The user of a benchtop vacuum oven reads and works its controls on one plate, which lies on the cabinet's steel front. From the plate's centre, to the right and up, it takes a 22 x 30 mm switch at (-22, 178.5) and 12.7 mm lamps at (24, 178.5) and (24, 143.5), all with snap catches for 1.5 mm sheet; 6 mm spindles at (0, 83.5) and (0, 3.5), whose 44 mm knobs turn 270° and need a scale, each with M4 screws 14 either side; a 6 mm reset button at (0, -28.5); and M16 valve necks at (0, -76.5) and (0, -166.5), clamped by nuts. M4 nuts in the cabinet wait 46 either side, 230 up and down, a latch part begins 60 to the left and the cabinet ends 84 to the right; it is wiped with detergent, and 600 are needed a year.

The plate carries little load, but it has to stay legible under years of wiping. It is 1.5 mm 5052 aluminium, the thickness the snap-in parts grip, laser cut and engraved. The marks are cut 0.3 mm deep, so there is no print to rub off.

At 112 x 480 mm it takes in all the controls and its four screws, and stays 4 mm clear of the latch part on the left.

Each scale has 21 ticks over 270°, one every 13.5°, and every fifth is longer. They end 31 mm from the spindle. Even the long ones start 2.2 mm outside the knob's skirt, so the knob never hides them. The open quarter of each scale faces down, and the reset button, 32 mm below its spindle, sits in that gap.

Switch and lamps get 0.1 to 0.2 mm of play, because the plate alone holds them. The spindles pass through 10 mm holes and don't rub.

With ticks alone, the user couldn't see what temperature is set, and could take the safety limiter's knob for the thermostat's, or the vent valve for the vacuum valve. So a name is engraved at each control and a temperature at each long tick, 4 mm high and 0.3 mm deep. Clockwise, the upper scale, the thermostat's, runs from 40 to 260 °C in steps of 55, and the lower, the limiter's, from 50 to 290 °C in steps of 60. Each dial's name ends in °C, so that nobody reads the figures as °F.

The figures stand upright outside the ticks, centred 38 mm from the spindle. The names stand above their controls, where a user who looks down on the plate sees them past knobs and handles. Those of the valves, VACUUM on the upper and VENT on the lower, are centred 26 mm above the necks, clear of the 40 mm handles. Only RESET stands below its button, as the limiter's knob leaves no room above.

The part in build123d (millimetres):

```python
"""Fascia. Control plate, with the controls' names and the scales of thermostat and limiter engraved. It lies on z = 0, its own x to the user's right."""

from build123d import *

CAB_H = 553
FOOT_H = 15
MID_Z = FOOT_H + CAB_H / 2
CLEAR = 5
BONNET_THREAD = 16
CONTROL_Y, FASCIA_W, FASCIA_H, FASCIA_T = 84, 112, 480, 1.5
FASCIA_SCREWS = [(CONTROL_Y + a * 46, MID_Z + b * 230) for a in (-1, 1) for b in (-1, 1)]
VALVE_ZS = {"vent": 125, "vacuum": 215}
BONNET_HOLE, SPINDLE_HOLE = BONNET_THREAD + 0.5, 10
THERMOSTAT_Z, THERMOSTAT_TURN, THERMOSTAT_TICKS, THERMOSTAT_SCREW = 375, 270, 21, 14
LIMITER_Z = 295
DIAL_ZS = (THERMOSTAT_Z, LIMITER_Z)
RESET_DROP = 32
RESET_AT = (CONTROL_Y, LIMITER_Z - RESET_DROP)
KNOB_SKIRT = 44
ENGRAVED = 0.3
SWITCH_AT = (CONTROL_Y + 22, 470)
SWITCH_W = 22
SWITCH_H = 30
LAMP_AT = (CONTROL_Y - 24, SWITCH_AT[1])
LAMP_D = 12.7
TRIP_LAMP_AT = (LAMP_AT[0], 435)
FONT_SIZE, FIGURE_R = 5.6, 38  # capitals and figures stand 4 high; the figures' middles lie so far from the spindle
DIAL_FIGURES = (range(40, 261, 55), range(50, 291, 60))  # C at the long ticks, clockwise: thermostat, limiter
NAMES = [  # each with its control's place, and its height above that
    ("POWER", SWITCH_AT, 22), ("HEAT", LAMP_AT, 13), ("TRIP", TRIP_LAMP_AT, 13),
    ("THERMOSTAT °C", (CONTROL_Y, THERMOSTAT_Z), 45), ("LIMITER °C", (CONTROL_Y, LIMITER_Z), 45), ("RESET", RESET_AT, -12),
    *[(name.upper(), (CONTROL_Y, z), 26) for name, z in VALVE_ZS.items()],
]
Z = Vector(0, 0, 1)
CUT = Mode.SUBTRACT


def at_z(z):
    return Plane.XY.offset(z)


def rectangles(plane, places, w, h, r=0):
    with BuildSketch(plane) as sketch:
        with Locations(*places):
            RectangleRounded(w, h, r) if r else Rectangle(w, h)
    return sketch.sketch


def ticks(plane, radius, sweep_angle, count, length, width):
    """A scale about the plane's origin, even about its second axis; every fifth tick is longer."""
    with BuildSketch(plane) as sketch:
        for k in range(count):
            with PolarLocations(radius, 1, 90 + sweep_angle * (k / (count - 1) - 0.5)):
                Rectangle(length * (1.7 if k % 5 == 0 else 1), width, align=(Align.MAX, Align.CENTER))
    return sketch.sketch


def holes(plane, places, d, depth=4):
    """Holes square to a plane in the piece being built, that deep to each side."""
    with Locations(plane), Locations(*places):
        Hole(d / 2, depth)


def lettering(plane, words):
    """Upright words, each centred on its place."""
    with BuildSketch(plane) as sketch:
        for word, place in words:
            with Locations(place):
                Text(word, FONT_SIZE, align=(Align.CENTER, Align.CENTER))
    return sketch.sketch


MIDDLE = [(0, 0)]

def spot(y, z):
    return CONTROL_Y - y, z - MID_Z
dials = [z - MID_Z for z in DIAL_ZS]
with BuildPart() as part:
    extrude(rectangles(at_z(0), MIDDLE, FASCIA_W, FASCIA_H, 5), FASCIA_T)
    extrude(rectangles(at_z(0), [spot(*SWITCH_AT)], SWITCH_W + 0.2, SWITCH_H + 0.2), FASCIA_T, mode=CUT)
    holes(at_z(0), [spot(*LAMP_AT), spot(*TRIP_LAMP_AT)], LAMP_D + 0.1)
    holes(at_z(0), [spot(CONTROL_Y, z) for z in VALVE_ZS.values()], BONNET_HOLE)
    holes(at_z(0), [spot(*RESET_AT), *[(0, dial) for dial in dials]], SPINDLE_HOLE)
    holes(at_z(0), [spot(*p) for p in FASCIA_SCREWS] + [(s * THERMOSTAT_SCREW, dial) for dial in dials for s in (-1, 1)], CLEAR)
    for dial, figures in zip(dials, DIAL_FIGURES):
        extrude(ticks(Plane((0, dial, FASCIA_T)), KNOB_SKIRT / 2 + 9, THERMOSTAT_TURN, THERMOSTAT_TICKS, 4, 0.6), ENGRAVED, -Z, mode=CUT)
        turns = [THERMOSTAT_TURN * (0.5 - k / (len(figures) - 1)) for k in range(len(figures))]  # from the top, anticlockwise
        places = [Vector(0, FIGURE_R).rotate(Axis.Z, turn) + Vector(0, dial) for turn in turns]
        extrude(lettering(at_z(FASCIA_T), zip(map(str, figures), places)), ENGRAVED, -Z, mode=CUT)
    extrude(lettering(at_z(FASCIA_T), [(name, spot(y, z + up)) for name, (y, z), up in NAMES]), ENGRAVED, -Z, mode=CUT)

result = part.part
```
